Two joints of a robot arm need a link between them.

- Each joint ends in a round spigot of 91.94 mm, 19 mm long, on a 100 mm shoulder. The shoulders face each other 456 mm apart.
- Each spigot has eight M6 threads (the first at 22.5°) and four 8 mm spring-pin holes (the first at 0°), all radial and 10 mm from its shoulder.
- Power and signal cores run through the middle; the spigots' own bores are 72 mm.
- Worst load: 400 Nm bending, or 400 Nm twist when the arm's swing is stopped hard.
- Its own weight counts against the arm's payload.
- A cloth jacket covers it on a dusty, wet site.
- Links must interchange between machines without fitting.

150 a year.

Bending and twist together suit a round tube, and low weight suits aluminium. I take drawn 6061-T6 tube, 100 mm outside and 90 mm inside, saw it and bore a 92 mm socket 20 mm deep in each end. The outside stays as drawn and meets the 100 mm shoulders flush. At 456 mm it weighs about 1.8 kg.

The sockets are the weakest section, with a 4 mm wall. Bending gives 400 Nm / 27.8 cm³ = 14 MPa there. The radial holes take about 28 % of the ring, which raises it to some 20 MPa, far below the alloy's yield.

The screw holes are 6.6 mm, so they only clamp. The 8 mm holes take the spring pins, which set the angle and carry the twist: 400 / 0.046 / 4 = 2.2 kN each, or 68 MPa on the 4 mm wall. Spring pins accept small errors between separately drilled holes, so any tube fits any joint.

The model, in build123d:

```python
"""Upper arm tube."""

from types import SimpleNamespace as Sizes
from build123d import *

UPPER_ARM = 600
BIG_SOCKETS = {"Power in": [(28.5, y) for y in (5, 14.5, 24)], "Power out": [(28.5, -y) for y in (5, 14.5, 24)], "Wrist": [(2, -24)], "Motor": [(-1, 37)],
               "Bus in": [(-42, 12)], "Bus out": [(-42, -12)], "Brake": [(8, -43)], "Encoder": [(-5, -43)]}
BIG_CORE = dict(core="Big", shaft=35, shaft_bore=24, race=47, tube=20, tube_bore=18, steady=27, brake=66, brake_h=20, brake_screw="M3x30", brake_circle=57, post_circle=74, board=100, board_hole=22, bundle=11,
                ring=44, spigot=92, pipe=100, pipe_bore=72, grip=20, pin=6, pins=8, dowel=8, out_circle=60, out_bolt=6, out_screw="M6x16", pin_screw="M6x12 button", branch=68, length=132, floor=8,
                cap=173, notch=(20, 7), case_flange=5, dowel_length=16, plug_h=26, arch=9, sockets=BIG_SOCKETS)
LARGE = Sizes(name="Large", barrel=150, gear=142, gear_h=42, gear_ring=112, circle=132, bolt=5, bolt_length=50, out_bolts=12, throat=118, case=112, stator=104, rotor=63, stack=26,
              seat=112, neck=28, shoulder=80, cap_r=25, size=32, watts=800, torque=(280, 400), holder="Big", hold=4, speed=120, grams=(2500, 850, 250), **BIG_CORE)
MEDIUM = Sizes(name="Medium", barrel=122, gear=110, gear_h=34, gear_ring=88, circle=102, bolt=4, bolt_length=40, out_bolts=8, throat=94, case=90, stator=82, rotor=54, stack=34,
               seat=90, neck=28, shoulder=64, cap_r=20, size=25, watts=600, torque=(140, 200), holder="Medium", hold=2, speed=180, grams=(1200, 600, 220), **BIG_CORE)
CUT = Mode.SUBTRACT
DOWN = (Align.CENTER, Align.CENTER, Align.MAX)
PX = (1, 0, 0)
PY = (0, 1, 0)
CLEAR = {3: 3.4, 4: 4.5, 5: 5.5, 6: 6.6, 8: 9, 10: 11}
LEAD = 0.5


def facing(at, way):
    """A place whose z axis points that way."""
    return Plane(at, x_dir=PY if abs(way[0]) > 0.9 else Vector(PX) - Vector(way) * way[0], z_dir=way).location


def around(count, diameter, z, start=0):
    """Places on a cylinder, looking outward."""
    return [Rot(0, 0, start + 360 * k / count) * facing((diameter / 2, 0, z), PX) for k in range(count)]


def outline(*points):
    """A closed sketch through (x, y) or (x, y, corner radius)."""
    with BuildSketch(mode=Mode.PRIVATE) as sketch:
        Polygon(*[p[:2] for p in points], align=None)
        for radius in {p[2] for p in points if len(p) > 2 and p[2]}:
            fillet([sketch.vertices().sort_by_distance((*p[:2], 0))[0] for p in points if p[2:] == (radius,)], radius)
    return sketch.sketch


def profile(*points):
    """The half section of a round piece through (diameter, z) or (diameter, z, chamfer)."""
    plain, path = [Vector(p[0] / 2, p[1]) for p in points], []
    for k, (p, here) in enumerate(zip(points, plain)):
        path += [here + (other - here).normalized() * p[2] for other in (plain[k - 1], plain[(k + 1) % len(plain)])] if len(p) > 2 else [here]
    return Plane.XZ * outline(*[(p.X, p.Y) for p in path])


def drill(places, d, depth):
    with Locations(*[place * Pos(0, 0, 0.2) for place in places]):
        Cylinder(d / 2, depth + 0.2, align=DOWN, mode=CUT)


def spigot_pins(j, diameter, z):
    return around(j.pins, diameter, z, 180 / j.pins)


def spigot_dowels(j, diameter, z, start=0):
    """Coiled spring pins between the screws clock a link and carry its torque. They grip drilled holes (H12) that lie up to 0.1 out of line, so the links interchange.
    Their bores are filled with neutral-cure silicone after driving."""
    return around(j.pins // 2, diameter, z, start)


def drill_socket(j, z, start=0):
    wall = (j.pipe - j.spigot) / 2
    drill(spigot_pins(j, j.pipe, z), CLEAR[j.pin], wall + 1)
    drill(spigot_dowels(j, j.pipe, z, start), j.dowel, wall + 1)


UPPER_TUBE = UPPER_ARM - LARGE.shoulder - MEDIUM.shoulder
j = LARGE
length = UPPER_TUBE

with BuildPart() as part:
    revolve(profile((j.spigot, 0, LEAD), (j.pipe, 0, LEAD), (j.pipe, length, LEAD), (j.spigot, length, LEAD), (j.spigot, length - j.grip), (j.spigot - 2, length - j.grip), (j.spigot - 2, j.grip), (j.spigot, j.grip)), Axis.Z)
    drill_socket(j, j.grip / 2)
    drill_socket(j, length - j.grip / 2, 180)

result = part.part
```
